The back of a two-wheeled cat toy's body closes on a front half at the vertical plane through the axle. From the axle's centre, four 2 × 8 mm screws with 3.8 mm heads pass forward through it at 23 mm to either side, 16 up and 12 down, into front bosses with 4.1 mm spigots 1 mm high, and must reach 6 mm into them; a 10 × 6 mm button comes out 5.9 mm up, and a wand holder with a 15 mm base sits on top, leaning 15° back, its seat 23.2 mm from the axle, its neck 7.8 mm with flats 6.7 apart, and lugs 1.7 mm under its base. The front half's lip, 0.9 mm thick, stands 1.6 mm past the seam. Inside, cross walls hold the motors' carrier, 15 mm deep and 13 high with its clamp and centred on the axle, let wires pass over it and end above a ballast whose top is 16.3 mm down and whose ears are clamped at the lower screws. A cell 30 mm wide and 8 thick lies between carrier and ballast on a 1 mm foam pad, its underside 15.5 mm down, and lights shine out through the ends 12 mm up. Hub mouths of 53.8 mm bore turn round the body 17 mm out and 5.8 mm noses in its ends 32 mm out, and they share a cat's 100 N landing; 60,000 are needed yearly for indoor use.

With the parting at the seam, the mould's own pins can form the screw holes and the button's hole, so this ABS injection moulding needs no side action.

- **Screws:** each runs in a 6.6 mm tube with a 4.3 mm counterbore. The head seats 2.8 mm behind the seam, so 6.2 mm of the screw enters the front boss. A shallow socket in the tube's face takes the spigot.
- **Wand holder:** a flat on the waist gives it a square seat. Its notch, 7 mm wide, opens at the seam, so the holder slides in sideways and the front half shuts it in. The 1.6 mm wall fits between base and lugs.
- **Button:** the 10.6 × 6.6 mm hole continues inward as a sleeve, which guides the cap.
- **Wheels:** raised bands of 52.7 mm leave 0.55 mm to the hub mouths and take the landing load. Half-round notches in the ends leave 0.15 mm round the noses.

The part in CadQuery (millimetres):

```python
"""Rear shell."""

import math
import cadquery as cq

DRAFT = 1.0
RIB_DRAFT = 0.6
PLAY = 0.1  # a side, round what a pocket locates
GRIP = 0.2  # by this a soft piece is squeezed
LEAD_IN = 0.3
ROOT_R = 0.5  # where a rib or boss meets its wall
NOSE_D = 5.8
COLLAR_GAP = 0.15
WALL = 1.6
WAIST_R, RIM_R, FLARE_X, RIM_X = 24, 26, 6.5, 12
DRUM_X, END_X, END_BLEND = 17.5, 32, 2.7
BAND_X, BAND_W, BAND_H = 17, 2, 0.35
LIP_H, LIP_T, LIP_X, LIP_GAP = 1.6, 0.9, 28, 0.1
LIP_BREAK_X, LIP_BREAK_W = 6, 5.4
COLLAR_D, WINDOW_D, WINDOW_Z = NOSE_D + 2 * COLLAR_GAP, 12, 12
BULKHEAD_X = 23
BULKHEAD_T = 1.1
WIRE_WAY_Y, WIRE_WAY_Z = 5, 11.3
UPPER_SCREW_Z, LOWER_SCREW_Z = 16, -12
SHELL_SCREWS = [(s * BULKHEAD_X, z) for s in (-1, 1) for z in (UPPER_SCREW_Z, LOWER_SCREW_Z)]
CLEAR_D = 2.2
SCREW_BOSS_D = 4.2
TUBE_D, TUBE_BORE_D, SPIGOT_H, SCREW_SEAT_Y = 6.6, 4.3, 1, 2.8
CARRIER_Y = 7.5
CARRIER_Z = 6.5
CELL_W = 30
CELL_T = 8
CELL_PLAY, CELL_SWELL, FENCE_X = 0.7, 1, 14.5
CELL_Z = -CARRIER_Z - CELL_SWELL - CELL_T
PAD_T = 1
BALLAST_Z = CELL_Z - PAD_T + GRIP  # the ridge of its top
SWITCH_Z = 5.9  # height of the button's centre above the axle
BUTTON_W = 10
BUTTON_H = 6
BUTTON_SEAT_Y = 16
BUTTON_GAP = 0.3
BUTTON_RIM = 1.4
LEAN, SEAT_R = 15, 23.2
CAP_D = 15
NECK_D = 8
NECK_FLATS = 6.8


def tan(angle):
    return math.tan(math.radians(angle))


def leg(hypotenuse, other):
    return math.sqrt(hypotenuse**2 - other**2)


def across(y):
    """The workplane across Y at y, with its normal along Y."""
    return cq.Workplane(cq.Plane(origin=(0, y, 0), xDir=(-1, 0, 0), normal=(0, 1, 0)))


def pins(spots, y, d, length, draft):
    """Round bosses or core pins at spots (x, z), from y along Y; they grow by draft."""
    cones = [
        cq.Solid.makeCone(d / 2, d / 2 + length * tan(draft), length, cq.Vector(x, y, z), cq.Vector(0, 1, 0))
        for x, z in spots
    ]
    return cq.Workplane(obj=cq.Compound.makeCompound(cones))


def drum_outline(inset):
    """Half the body's outline along the axle, as (x, radius), inset from its skin."""
    waist, rim, end = WAIST_R - inset, RIM_R - inset, END_X + 1
    rim_x, end_r = RIM_X + 0.4 * inset, leg(rim, end - DRUM_X)
    flare_r = ((rim_x - FLARE_X) ** 2 + (rim - waist) ** 2) / (2 * (rim - waist))
    return (
        cq.Workplane("XZ")
        .moveTo(-end, 0)
        .lineTo(-end, end_r)
        .radiusArc((-DRUM_X, rim), rim)
        .lineTo(-rim_x, rim)
        .radiusArc((-FLARE_X, waist), -flare_r)
        .lineTo(FLARE_X, waist)
        .radiusArc((rim_x, rim), -flare_r)
        .lineTo(DRUM_X, rim)
        .radiusArc((end, end_r), rim)
        .lineTo(end, 0)
        .close()
    )


def wedge(half_width, draft, x=0):
    """A slab across the axle that narrows by draft from the seam toward Y."""
    depth = RIM_R + 2
    far = half_width - depth * tan(draft)
    return (
        cq.Workplane("XY")
        .polyline([(x - half_width, 0), (x + half_width, 0), (x + far, depth), (x - far, depth)])
        .close()
        .extrude(depth, both=True)
    )


def off_seam(low, high):
    """Picks edges that are curved, lie away from the seam and from low to high along the axle."""
    return lambda edge: (
        edge.geomType() != "LINE" and edge.Center().y > 1 and low < abs(edge.Center().x) < high
    )


def drum(inset):
    """The solid half of the body, inset from its skin."""
    return (
        drum_outline(inset)
        .revolve(180, (0, 0, 0), (-1, 0, 0))
        .intersect(wedge(END_X - inset, DRAFT))
        .edges()
        .filter(off_seam(BULKHEAD_X, END_X + 1))
        .fillet(END_BLEND - inset)
    )


def bands():
    """The journals round which the hubs' mouths run, straight over the tyres' crests; they carry a pouncing cat"""
    profile = (
        cq.Sketch()
        .push([(-BAND_X, RIM_R), (BAND_X, RIM_R)])
        .trapezoid(BAND_W + 4 * BAND_H, 2 * BAND_H, 45)
    )
    return cq.Workplane("XZ").placeSketch(profile).revolve(180, (0, 0, 0), (-1, 0, 0))


def bulkheads():
    """The two cross walls that hold the carrier, let the wires through and end over the ballast"""
    walls = wedge(BULKHEAD_T / 2, -RIB_DRAFT, -BULKHEAD_X).union(wedge(BULKHEAD_T / 2, -RIB_DRAFT, BULKHEAD_X))
    seat = CARRIER_Z + PLAY / 2
    windows = [
        (CARRIER_Y + PLAY / 2, -seat, seat),
        (WIRE_WAY_Y, 0, WIRE_WAY_Z),
        (RIM_R + 2, -RIM_R - 2, BALLAST_Z),
    ]
    for depth, low, high in windows:
        mouth = depth * tan(RIB_DRAFT)
        points = [
            (0, low - mouth - LEAD_IN),
            (LEAD_IN, low - mouth),
            (depth, low),
            (depth, high),
            (LEAD_IN, high + mouth),
            (0, high + mouth + LEAD_IN),
        ]
        walls = walls.cut(cq.Workplane("YZ").polyline(points).close().extrude(END_X, both=True))
    return walls


def cell_fences():
    """Two ribs that are the side of the cell's pocket"""
    height = RIM_R - CELL_W / 2
    growth = 2 * height * tan(RIB_DRAFT)
    return (
        across(CELL_W / 2 + CELL_PLAY)
        .center(FENCE_X, CELL_Z + CELL_T / 2)
        .rect(BULKHEAD_T, CELL_T - 2)
        .workplane(offset=height)
        .rect(BULKHEAD_T + growth, CELL_T - 2 + growth)
        .loft(ruled=True)
        .mirror("YZ", union=True)
    )


def lip_rebate(gap):
    """The rebate along the seam for the other shell's lip, with a gap round it"""
    inside = cq.Solid.extrudeLinear(
        cq.Face.makeFromWires(drum_outline(WALL + LIP_T).val()),
        cq.Vector(0, RIM_R, RIM_R * tan(RIB_DRAFT)),
    )
    ring = (
        drum_outline(LIP_T - gap / 2)
        .extrude(-(LIP_H + gap))
        .intersect(cq.Workplane("XY").box(2 * (LIP_X + gap), 4 * RIM_R, 4 * RIM_R))
        .cut(cq.Workplane(obj=inside))
        .cut(cq.Workplane("XY").box(4 * RIM_R, 4 * RIM_R, 2 * LIP_T))
        .mirror("XY", union=True)
    )
    # It breaks off beside the wand socket's neck, so that the wall under the facet stays whole
    breaks = (
        cq.Workplane("XY")
        .pushPoints([(-LIP_BREAK_X, 0), (LIP_BREAK_X, 0)])
        .box(LIP_BREAK_W - 2 * gap, 2 * LIP_H, RIM_R, centered=(True, False, False))
    )
    return ring.cut(breaks)


def end_openings():
    """In each end wall: the collar in which the hub's nose runs and the window for the light"""
    return (
        cq.Workplane("YZ")
        .workplane(offset=END_X - WALL - 1)
        .circle(COLLAR_D / 2)
        .moveTo(0, WINDOW_Z)
        .circle(WINDOW_D / 2)
        .extrude(WALL + 2)
        .mirror("YZ", union=True)
    )


SEAT = cq.Plane(cq.Location((0, 0, 0), (1, 0, 0), -LEAN) * cq.Location((0, 0, SEAT_R)))


def socket_notch():
    """The wand socket's neck slides into this notch from the seam"""
    r, x = NECK_D / 2 + PLAY, NECK_FLATS / 2 + PLAY
    return (
        cq.Workplane(SEAT)
        .workplane(offset=-WALL - 1)
        .moveTo(x, leg(r, x))
        .threePointArc((0, r), (-x, leg(r, x)))
        .lineTo(-x - 0.15, -2 * r)
        .lineTo(x + 0.15, -2 * r)
        .close()
        .extrude(WALL + 2)
    )


def socket_facet(sink):
    """The flat on the waist on which the wand socket sits."""
    return cq.Workplane(SEAT).workplane(offset=-sink).rect(CAP_D, 2 * CAP_D).extrude(4, taper=-45)


def button_slot(margin):
    """The button's outline with a margin, from its seat out through the skin"""
    return (
        across(BUTTON_SEAT_Y)
        .center(0, SWITCH_Z)
        .slot2D(BUTTON_W + 2 * margin, BUTTON_H + 2 * margin)
        .extrude(RIM_R - BUTTON_SEAT_Y, taper=-RIB_DRAFT)
    )


room = (
    drum(WALL)
    .cut(bulkheads())
    .cut(pins(SHELL_SCREWS, 0, TUBE_D, RIM_R, RIB_DRAFT))
    .edges()
    .filter(off_seam(DRUM_X + 0.5, 28))
    .fillet(ROOT_R)
    .cut(socket_facet(WALL))
    .cut(cell_fences())
    # Sleeve that guides the button
    .cut(button_slot(BUTTON_RIM))
)

shell = (
    drum(0)
    .union(bands())
    .cut(socket_facet(0))
    .cut(room)
    .cut(lip_rebate(LIP_GAP))
    .cut(end_openings())
    .cut(socket_notch())
    # The screws' counterbores and the button's hole
    .cut(pins(SHELL_SCREWS, SCREW_SEAT_Y, TUBE_BORE_D, RIM_R, RIB_DRAFT))
    .cut(button_slot(BUTTON_GAP))
    .cut(pins(SHELL_SCREWS, 0, SCREW_BOSS_D + 0.1, SPIGOT_H, -10))
    .cut(cq.Workplane("XZ").pushPoints(SHELL_SCREWS).circle(CLEAR_D / 2).extrude(-SCREW_SEAT_Y))
)

result = shell
```
